A float pipe, 75 mm across, lies in two open-topped clips, and the vehicle has two such floats. We need the part that closes a clip over the pipe: four a year.

Put the datum on the pipe's axis. The clip is 24 mm long and has two flat lugs, 15 mm above the axis and reaching 48.5 mm to each side. Their pilot holes, for 2.9 mm tapping screws, stand 44 mm out.

The float must stay put in use, yet slide 30 mm along when the vehicle changes between salt and fresh water, without the screws coming right out. Pipes vary a little in diameter. Count on 30 N upward for each clip, from a crew lifting the vehicle by its floats. Sun, salt and depths to 60 m.

To hold the float by friction, the part must touch the pipe before it touches the clip. Its ears therefore stand 1 mm above the lugs. The screws draw the arch down onto the pipe, and the gap takes up differences in diameter. Half a turn or so back, and the float slides.

The arch is 3 mm thick, follows the 75 mm pipe, and is as long as the clip, 24 mm. The ears are 4 mm thick and level with the clip's lugs at 97 mm overall, with 3.4 mm holes at 44 mm. Each ear carries 15 N about 7 mm from the arch: 105 N mm on 24 × 4² / 6 = 64 mm³, or under 2 MPa. The screws' own pull is the larger load, so they are only nipped up.

Printed in PA12 powder, it needs no tool, bends a little without cracking, and won't scratch the pipe.

CAD program (build123d, mm):

```python
"""Clip strap."""

from build123d import *

CLEAR = {2: 2.4, 3: 3.4, 4: 4.5, 5: 5.5, 6: 6.6}  # clearance holes
FLOAT_D = 75
CLIP_L = 24
CLIP_TOP = 15
CLIP_LUG = 97
CLIP_SCREW_Y = 44
STRAP_T, STRAP_EAR, STRAP_GAP = 3, 4, 1


def rod(d, z0, z1, mode=Mode.ADD):
    """A cylinder on the z axis of each current location."""
    with Locations((0, 0, (z0 + z1) / 2)):
        Cylinder(d / 2, abs(z1 - z0), mode=mode)


def bore(d, z0, z1):
    rod(d, z0, z1, Mode.SUBTRACT)


def facing(origin, z_dir, x_dir=None):
    return Plane(origin=origin, z_dir=z_dir, x_dir=x_dir).location


ear = CLIP_TOP + STRAP_GAP
with BuildPart() as part:
    with BuildSketch():
        Circle(FLOAT_D / 2 + STRAP_T)
        with Locations((0, ear)):
            Rectangle(CLIP_LUG, FLOAT_D, align=(Align.CENTER, Align.MIN), mode=Mode.INTERSECT)
            Rectangle(CLIP_LUG, STRAP_EAR, align=(Align.CENTER, Align.MIN))
        Circle(FLOAT_D / 2, mode=Mode.SUBTRACT)
    extrude(amount=CLIP_L / 2, both=True)
    with Locations(*[facing((way * CLIP_SCREW_Y, ear, 0), (0, 1, 0)) for way in (-1, 1)]):
        bore(CLEAR[3], 0, STRAP_EAR)

result = part.part
```
